This conductor feeds eleven breakers on the left of a panel board's spine. Its mirror image lies back to back with it, brazed on, and feeds the right. Datum: x = 0 where the two meet, z = 0 at the middle of the clamps' entry, y = 0 at the column's centre.

- The pair carries 125 A, and each breaker up to 32 A. Limit: 3.5 A/mm².
- Clamps: screw axes at x = -13.5, cages from x = -8.75 to -18.25, 11.2 wide inside. They stand every 36 mm from y = 171 to -189, and press the copper against a plate at z = +1.
- The other line's bar starts at z = +7.25, and its clamps lie midway between these. Keep 6 mm of air.
- The breakers' ends stand at x = -6.5, with an insulating shell in between. Its floor is at z = -22.7.
- The column ends at y = ±198. An 11 mm wide link is brazed to the pair beyond it, at either end. There is room to ±211.5.
- 6,000 a year.

Eleven separate tongues would mean eleven joints, each a source of heat. I blank bar and tongues as one comb from 2 mm copper strip and fold the tongues over, with a 1.6 mm inside radius. The comb is tinned for the clamps, but only once it is brazed to its twin and the link: the brazing heat would ruin the tin, and the tin the joint.

The bar is 12.5 high. With its twin that makes 50 mm², or 2.5 A/mm² at 125 A. Taken alone it would run at 5, so the braze between the two matters. Each tongue is 7 x 2 = 14 mm², or 2.3 A/mm² at 32 A.

The tongues reach x = -15.5, which puts 6.75 mm in the cage and 2 mm past the screw's axis. Their upper face lies at z = +1, against the clamp's plate, and that leaves 6.25 mm to the other line's bar. Neighbouring tongues of the two lines are 11 mm apart.

The bar is 422 long, 13 mm past the column at each end. The link can be brazed to either end, so one comb serves both lines.

CAD program (CadQuery, mm):

```python
"""Left busbar."""

import cadquery as cq

MODULE, ROWS = 18, 11
BAY = 2 * MODULE
COLUMN_TOP = 487
COLUMN_L = ROWS * BAY
COLUMN_Y = COLUMN_TOP - COLUMN_L / 2
BAR_W, BAR_T, BAR_L = 12.5, 4, COLUMN_L + 26
COMB_T, COMB_R, TONGUE_W, TONGUE_REACH = BAR_T / 2, 1.6, 7, 15.5
BAR_OFFSET = 13.5  # from the tongues to the middle of each bar
BAY_YS = [COLUMN_Y + BAY * ((ROWS - 1) / 2 - row) for row in range(ROWS)]
TONGUE_YS = [y - COLUMN_Y - MODULE / 2 for y in BAY_YS]


def busbar_fold(side):
    """One tongue, with its leg down to the bar's lower edge; side -1 folds it to the left."""
    foot = -BAR_OFFSET - BAR_W / 2
    top = COMB_T / 2
    outer = COMB_R + COMB_T
    return (
        cq.Workplane("XZ")
        .moveTo(0, foot)
        .lineTo(0, top - outer)
        .tangentArcPoint((side * outer, top), relative=False)
        .lineTo(side * TONGUE_REACH, top)
        .lineTo(side * TONGUE_REACH, -top)
        .lineTo(side * outer, -top)
        .tangentArcPoint((side * COMB_T, -top - COMB_R), relative=False)
        .lineTo(side * COMB_T, foot)
        .close()
        .extrude(TONGUE_W / 2, both=True)
    )


side = -1

comb = cq.Workplane("XY").box(COMB_T, BAR_L, BAR_W).translate((side * COMB_T / 2, 0, -BAR_OFFSET))
tongue = busbar_fold(side)
for y in TONGUE_YS:
    comb = comb.union(tongue.translate((0, y, 0)))

result = comb
```
